- Work table of a band saw, at least 500 x 500 mm. It tilts 45° right and 15° left about the line where the blade meets its top.
- Datum: the blade's centre at the top face.
- Trunnion below: a flat face 45 mm down, from 70 to 198 mm behind, with four M8 screws 96 and 172 mm behind, 97 mm either side.
- Fence brackets: against the front, 270 mm ahead, with M6 screws 70 and 220 mm left, 15 mm down.
- Closed blade loops go in from the front. A removable 60 x 24 x 10 mm bar, 239 mm ahead, with two M8 screws 34 mm apart, ties both sides.
- Fixed blade guards reach to 77 mm below the top, 32 mm right to 56 mm left, and from 50 mm ahead to 45 mm behind; clear them at every tilt.
- The column is 410 mm left.
- Load: 1,000 N anywhere, even at the front.
- Coolant mist, chips; lifted by crane. 400 a year.

The front edge hangs 340 mm ahead of the trunnion, so 1,000 N there makes 340 N m. A ribbed casting in grey iron puts the depth where that moment runs.

The table is 600 x 550 mm with an 11 mm top and a rim 45 mm deep. Two 10 mm ribs run from the trunnion's pads to the front rim. I estimate 0.4 mm of sag beside the slit, still to be tested.

A 3 mm slit lets the loop in, but cuts the front in two. The rim is 53 mm deep there, and a milled seat with two M8 threads takes the tie bar.

The opening round the blade is 30 x 24 mm and reaches 13 mm to the right. At 45° the blade leaves the 11 mm top 11 mm aside.

It is cast face down, so that dirt rises away from the working face. Stress relief comes before machining, or the halves could spring when the slit is cut. The top is ground after that.

Two M10 threads level with the table's middle take eye bolts. They open downward, so the table hangs from them face down. Face up it could turn over on them, and is lifted in slings under the rim instead.

The model, in CadQuery:

```python
"""Table. x runs to the back, y to the left and z up from the top face; the blade's centre is at x = 50, y = 0."""

import math
import cadquery as cq

PITCH = {3: 0.5, 4: 0.7, 5: 0.8, 6: 1, 8: 1.25, 10: 1.5, 12: 1.75, 16: 2}
LARGE_STOCK = 4
DRAFT = 1.5
BLADE_X = 50
TABLE_FRONT = -220
TABLE_DEEP = 550
TABLE_W = 600
TABLE_H = 45
TABLE_CORNER = 25
TABLE_TOP_T, TABLE_RIM, TABLE_RIB, TABLE_RIB_Z, TABLE_EYES = 11, 10, 7, -34, [(55, -185), (55, 185)]
TABLE_SLIT, TABLE_OPENING, TABLE_THREAD_L = 3, (BLADE_X - 15, BLADE_X + 15, -13, 11, 5), 17
PAD_RIB, PAD_RIB_YS = 10, (-104, 104)  # ribs from the trunnion's pads to the front rim
TIE_BAR = (24, 60)
TIE_BAR_X = TABLE_FRONT + 31
TIE_BAR_Z = TABLE_RIB_Z + LARGE_STOCK
TIE_BAR_YS = (-17, 17)
TIE_BAR_SEAT = (TIE_BAR_X - 14, TIE_BAR_X + 22, -40, 40, 5)
TRUNNION_X = 120
TRUNNION_L = 128
TRUNNION_MID, TRUNNION_BACK = TRUNNION_X + TRUNNION_L / 2, TRUNNION_X + TRUNNION_L
TRUNNION_HOLES = [(TRUNNION_MID + x, y) for x in (-38, 38) for y in (-97, 97)]
LUG_YS = (70, 220)
LUG_HOLE_Z = -15


def level(z):
    return cq.Workplane("XY", origin=(0, 0, z))


def block(x0, x1, y0, y1, z0, z1):
    return cq.Workplane("XY", origin=(x0, y0, z0)).box(x1 - x0, y1 - y0, z1 - z0, centered=False)


def pocket(x0, x1, y0, y1, radius, z0, z1):
    """A block with rounded upright edges."""
    return block(x0, x1, y0, y1, z0, z1).edges("|Z").fillet(radius)


def core_drill(d):
    return round(d - PITCH[d], 1)


def blind_threads(d, face, points, depth):
    """Threads and their core holes, going along the normal of face."""
    threads = face.pushPoints(points).circle(d / 2).extrude(depth)
    cores = face.pushPoints(points).circle(core_drill(d) / 2).extrude(depth + 2 * PITCH[d])
    return threads.union(cores)


def table_outline(inset):
    front, back, half = TABLE_FRONT + inset, TABLE_FRONT + TABLE_DEEP - inset, TABLE_W / 2 - inset
    corner = TABLE_CORNER - 0.6 * inset
    right = [(front, corner - half), (front + corner, -half), (back - corner, -half), (back, corner - half)]
    return right + [(x, -y) for x, y in right[::-1]]


def outline_sketch(inset):
    corners = table_outline(inset)
    return cq.Sketch().polygon(corners + corners[:1])


def table_casting():
    under, pads = -TABLE_H - 8, [(TRUNNION_MID + 8, y) for _, y in TRUNNION_HOLES[:2]]

    cells = outline_sketch(TABLE_RIM - 1)  # between the ribs
    for places, size in (
        ([(-90, 0), (TRUNNION_BACK + 16, 0)], (TABLE_RIB, TABLE_W)),
        (TABLE_EYES, (TABLE_DEEP, TABLE_RIB)),
        (TABLE_EYES, (28, 32)),
        (pads, (TRUNNION_L + 16, 24)),
        ([(TABLE_FRONT, y) for y in PAD_RIB_YS], (2 * (TRUNNION_MID - TABLE_FRONT), PAD_RIB)),
        ([(TABLE_FRONT, y) for y in LUG_YS], (50, 20)),
        ([(TABLE_FRONT, 0)], (2 * (TIE_BAR_X - TABLE_FRONT) + TIE_BAR[0], TIE_BAR[1])),
    ):
        cells = cells.push(places).rect(*size, mode="s")
    cells = cells.reset().clean().vertices().fillet(5.5).reset()

    corners = [
        (x - LARGE_STOCK, y - math.copysign(LARGE_STOCK, y)) if x == TABLE_FRONT else (x, y)
        for x, y in table_outline(0)
    ]
    casting = level(LARGE_STOCK).polyline(corners).close().extrude(under - LARGE_STOCK, taper=DRAFT)

    # the rim is deeper at the slit
    below_rim = (
        cq.Workplane("YZ", origin=(TABLE_FRONT - LARGE_STOCK, 0, 0))
        .polyline([(-TABLE_W, -TABLE_H), (-55, -TABLE_H), (-38, under), (38, under),
                   (55, -TABLE_H), (TABLE_W, -TABLE_H), (0, -TABLE_W)])
        .close()
        .extrude(LARGE_STOCK - TABLE_FRONT)
    )
    casting = casting.cut(below_rim)
    casting = casting.cut(block(0, TABLE_DEEP, -TABLE_W, TABLE_W, under, -TABLE_H))

    cell_sand = (
        level(under).placeSketch(cells).extrude(-under - TABLE_TOP_T, taper=DRAFT)
        .faces(">Z").edges().fillet(3)
    )
    casting = casting.cut(cell_sand)

    rim_sand = (
        level(under)
        .placeSketch(outline_sketch(TABLE_RIM + 6).vertices().fillet(12).reset())
        .extrude(TABLE_RIB_Z - under, taper=DRAFT)
        .faces(">Z").edges().fillet(8)
    )
    casting = casting.cut(rim_sand)

    pad_sketch = cq.Sketch().push(pads).rect(TRUNNION_L + 16, 24).reset().vertices().fillet(6).reset()
    return casting.union(
        level(TABLE_RIB_Z).placeSketch(pad_sketch).extrude(-TABLE_H - TABLE_RIB_Z, taper=DRAFT)
    )


table = (
    table_casting()
    .intersect(block(TABLE_FRONT, TABLE_DEEP, -TABLE_W, TABLE_W, -2 * TABLE_H, 0))
    .cut(pocket(*TABLE_OPENING, -TABLE_H, 0))
    .cut(block(TABLE_FRONT, BLADE_X, -TABLE_SLIT / 2, TABLE_SLIT / 2, -2 * TABLE_H, 0))
    .cut(pocket(*TIE_BAR_SEAT, -2 * TABLE_H, TIE_BAR_Z))
    .cut(blind_threads(8, level(TIE_BAR_Z), [(TIE_BAR_X, y) for y in TIE_BAR_YS], TABLE_THREAD_L))
    .cut(blind_threads(8, level(-TABLE_H), TRUNNION_HOLES, TABLE_THREAD_L))
    .cut(blind_threads(10, level(TABLE_RIB_Z), TABLE_EYES, TABLE_THREAD_L))  # for eye bolts
    .cut(blind_threads(6, cq.Workplane("YZ", origin=(TABLE_FRONT, 0, 0)),
                       [(y, LUG_HOLE_Z) for y in LUG_YS], TABLE_THREAD_L))
)

result = table
```
